- The only part of a 77 g desk robot that touches the desk. It has to grip and leave no scratches.
- Seat: a flat ledge in the underside, 0.6 mm deep. It lies round a raised disc of 23.8 mm and reaches out to 30.2 mm. The surrounding shell's opening is 31.2 mm across at the underside and 30.7 mm at the ledge.
- Electrical contacts flush with the underside must be no more than 0.5 mm above the desk, yet must not touch it.
- The robot tips about this part's outer edge, so every millimetre of radius counts.
- Fitted last, by hand. Dry indoors.
- Needed: 20,000 a year.

Tipping asks for the widest ring that the ledge can carry, so the outside is 30.2 mm. That still clears the shell by about 0.3 mm at the ledge. Inside it is 24.2 mm, 0.2 mm a side clear of the raised disc, so it drops in by hand without rucking.

A thickness of 1 mm in a 0.6 mm seat leaves 0.4 mm standing out, which keeps the contacts off the desk and inside their 0.5 mm limit. The weight, 0.755 N on 256 mm², is only 3 kPa, so the rubber hardly sinks.

A plain flat ring needs no mould. It is die-cut from self-adhesive EPDM sheet, which grips a desktop and is soft enough not to scratch it.

CAD program (CadQuery, mm):

```python
"""Foot ring."""

import cadquery as cq

CAP_D = 30.2
FOOT_W = 3
FOOT_T = 1

foot = (
    cq.Workplane("XY")
    .circle(CAP_D / 2)
    .circle(CAP_D / 2 - FOOT_W)
    .extrude(FOOT_T)
)

result = foot
```
